Under the hatch of a small survey boat, above its battery, a user straps down a 5 kg instrument box of up to 190 x 150 x 80 mm. The surface that carries it rests aft on a frame 12 mm thick, and forward in a slot 48.2 mm wide and 5.2 mm high in a 4 mm bulkhead, whose near face is 270 mm ahead of the frame's front face. Behind the frame, 8 mm from its rear face and 48 mm either side of the centreline, are two M4 threads. It must lift out by hand through a 290 x 190 mm hatch to free the battery. Two 25 mm straps go round it; allow for 5 g, about 250 N; damp air, 60 a year.

The slot takes a 5 mm sheet, so I laser-cut the shelf from 5 mm marine plywood and varnish it. At the sheet's full thickness the nose would have only 0.2 mm of play in the slot's height, which the varnish and the sheet's tolerance can use up, so it might jam. Its last 15 mm is therefore sanded to 4.8 mm before varnishing, which leaves 0.4 mm for the varnish and some play. Only the top is sanded, so the underside stays level with the frame. It is light and needs no tool.

The body is 262 x 152 mm, just wider than the box. A nose 47.8 mm wide passes through the bulkhead and stands 6 mm out beyond it. The aft end has two 4.5 mm holes for thumb screws, so the shelf goes in nose first and is held without tools. Over its nose it is 310 mm long, so it leaves the 290 mm hatch tilted.

Notches 30 mm long and 8 mm deep keep the two straps from sliding along the edges.

The nose's root is the weakest place. With the box near the middle it carries about 115 N, 38 mm from the bulkhead: 4.4 N m on a section of 199 mm3, or 22 MPa. I accept that in plywood for a rare knock, but only with the face grain running from the aft end to the nose. Cut the other way, the thin core would carry nearly all the load and the nose could snap, so the program's heading states the grain, and the cutting drawing must show it. The sanded end begins 33 mm ahead of the root, which keeps its full 5 mm. The corners of body and nose have a 6 mm radius.

CAD program (build123d, mm):

```python
"""Payload shelf.

x runs forward from the boat's stern, y to port from the centreline, z up from the shelf's underside.
The frame's rear face is x = 184, the bulkhead's near face x = 466.
The plywood's face grain must run along x, from the aft end to the nose; the cutting drawing must show it.
"""

from build123d import *

PLY = 4
FLOOR_PLY = 5
SLOT_PLAY = 0.2
TAB = 24
MAIN_X = 466
LASHING_Y = 68
SHELF_X = (166, 428)
SHELF_HALF = 76
NOSE_END = (15, 4.8)  # length and thickness of the nose's sanded end, before varnishing
SHELF_STRAPS = (265, 370)
SHELF_FRAME_X = 184
SHELF_CLEAT = (16, 112, 12)
SHELF_SCREW_Y = 48
SHELF_SCREWS = [(SHELF_FRAME_X - SHELF_CLEAT[0] / 2, side * SHELF_SCREW_Y) for side in (-1, 1)]
STRAP = (25, 1.5)
CLEAR = {2: 2.2, 2.9: 3.2, 3: 3.4, 3.5: 4, 4: 4.5, 6: 6.6}
SIDES = (-1, 1)  # starboard, port


def strap_notches(places):
    with BuildSketch() as notches:
        with Locations([(x, side * (LASHING_Y + 10)) for x in places for side in SIDES]):
            RectangleRounded(STRAP[0] + 5, 20, 2)
    return notches.sketch


aft, fore = SHELF_X
with BuildPart() as shelf:
    with BuildSketch() as plan:
        with Locations(((aft + fore) / 2, 0)):
            Rectangle(fore - aft, 2 * SHELF_HALF)
        with Locations(((fore + MAIN_X + PLY + 6) / 2, 0)):
            Rectangle(MAIN_X + PLY + 6 - fore, 2 * TAB - SLOT_PLAY)
        fillet(plan.vertices(), 6)
        add(strap_notches(SHELF_STRAPS), mode=Mode.SUBTRACT)
        with Locations(SHELF_SCREWS):
            Circle(CLEAR[4] / 2, mode=Mode.SUBTRACT)
    extrude(amount=FLOOR_PLY)
    with Locations((MAIN_X + PLY + 6, 0, NOSE_END[1])):  # sanded from above, to slide in the bulkhead's slot
        Box(2 * NOSE_END[0], 2 * TAB, FLOOR_PLY, align=(Align.CENTER, Align.CENTER, Align.MIN), mode=Mode.SUBTRACT)

result = shelf.part
```
